- Hangs a spinning spray head from the end of a drone's boom; 400 a year.
- Datum: where the boom's axis (x, outward) crosses the spray head's axis (z, up).
- Boom: 12 mm aluminium tube that ends at x = 16. A 6 mm hose and a 3 mm cable come out of its open end and must stay free.
- A 2 mm cover plate, 26 mm wide, closes the end at x = 18. It needs six M3 threads, at y = ±9.5 with z = 9.5, -9.5 and -18. The lip of its rubber grommet is 13.4 mm across and stands 1.5 mm behind it.
- Spray head: a 10 mm stem from z = -24 up to z = -12, with a shoulder at z = -24. The head weighs about 0.17 kg and must come off for service.
- Outdoors, in spray mist, with knocks in transport.

The hose and cable need the tube's end open, so the head cannot hang on the boom's own axis end. I make an angle instead: the tube ends in its upright, and the stem stands in its foot, back under the tube.

It is milled from 6061-T6 and anodised. The upright is 12 mm thick, from x = 6 to 18. Its 12.1 mm bore gives the tube 10 mm of length for epoxy, and a 14 mm counterbore, 2 mm deep, makes room for the grommet's lip. The foot is 10 mm thick and holds the stem in a 10 mm seat. An M4 set screw from the heel, at mid-height of the foot, lets the head be turned and taken off. A 3.5 mm radius fills the inner corner. The six M3 threads are blind, 7 mm deep.

CAD program (CadQuery, mm):

```python
"""Atomizer holder. An angle: the boom ends in its upright, and the atomizer's stem stands in its foot."""

import cadquery as cq

PITCH = {3: 0.5, 4: 0.7, 5: 0.8, 6: 1}  # ISO 261 coarse threads
GROMMET_HOLE = 12
BOOM_D = 12
BOOM_TO = 411
ATOMIZER_X = 395
HOLDER_W, HOLDER_H, HOLDER_FOOT_T, HOLDER_HEEL, HOLDER_X, HOLDER_SCREW = 26, 24, 10, -11, (6, 18), 9.5
FOOT_SCREW_Z = -18
STEM_SEAT_D = 10


def corners(x, y):
    return [(x, y), (x, -y), (-x, y), (-x, -y)]


def tapped(spots, d, depth):
    """A blind thread, with its core hole three pitches deeper."""
    return spots.cboreHole(d - PITCH[d], d, depth, depth + 3 * PITCH[d])


BOOM_SEAT = BOOM_D + 0.1
HOLDER_BLEND, HOLDER_GRUB_Z, HOLDER_THREAD = 3.5, HOLDER_FOOT_T / 2 - HOLDER_H, 7
HOSE_PLATE_SPOTS = corners(HOLDER_SCREW, HOLDER_SCREW) + [(s * HOLDER_SCREW, FOOT_SCREW_Z) for s in (1, -1)]
GROMMET_ROOM = GROMMET_HOLE + 2

(inner, outer), top, instep = HOLDER_X, HOLDER_W / 2, HOLDER_FOOT_T - HOLDER_H
holder = (
    cq.Workplane("XZ")
    .polyline([(HOLDER_HEEL, -HOLDER_H), (outer, -HOLDER_H), (outer, top), (inner, top), (inner, instep), (HOLDER_HEEL, instep)])
    .close()
    .extrude(HOLDER_W / 2, both=True)
    .edges(
        cq.selectors.NearestToPointSelector((inner, 0, instep))
        + cq.selectors.NearestToPointSelector((outer, 0, -HOLDER_H))
    )
    .fillet(HOLDER_BLEND)
)
holder = holder.copyWorkplane(cq.Workplane("XY")).hole(STEM_SEAT_D, HOLDER_H)

outside = cq.Workplane("YZ", origin=(outer, 0, 0))
holder = holder.copyWorkplane(outside).cboreHole(
    BOOM_SEAT, GROMMET_ROOM, ATOMIZER_X + outer - BOOM_TO, outer - inner
)
holder = tapped(holder.copyWorkplane(outside).pushPoints(HOSE_PLATE_SPOTS), 3, HOLDER_THREAD)

heel = cq.Workplane("ZY", origin=(HOLDER_HEEL, 0, HOLDER_GRUB_Z))
holder = holder.copyWorkplane(heel).hole(4, -HOLDER_HEEL)

result = holder
```
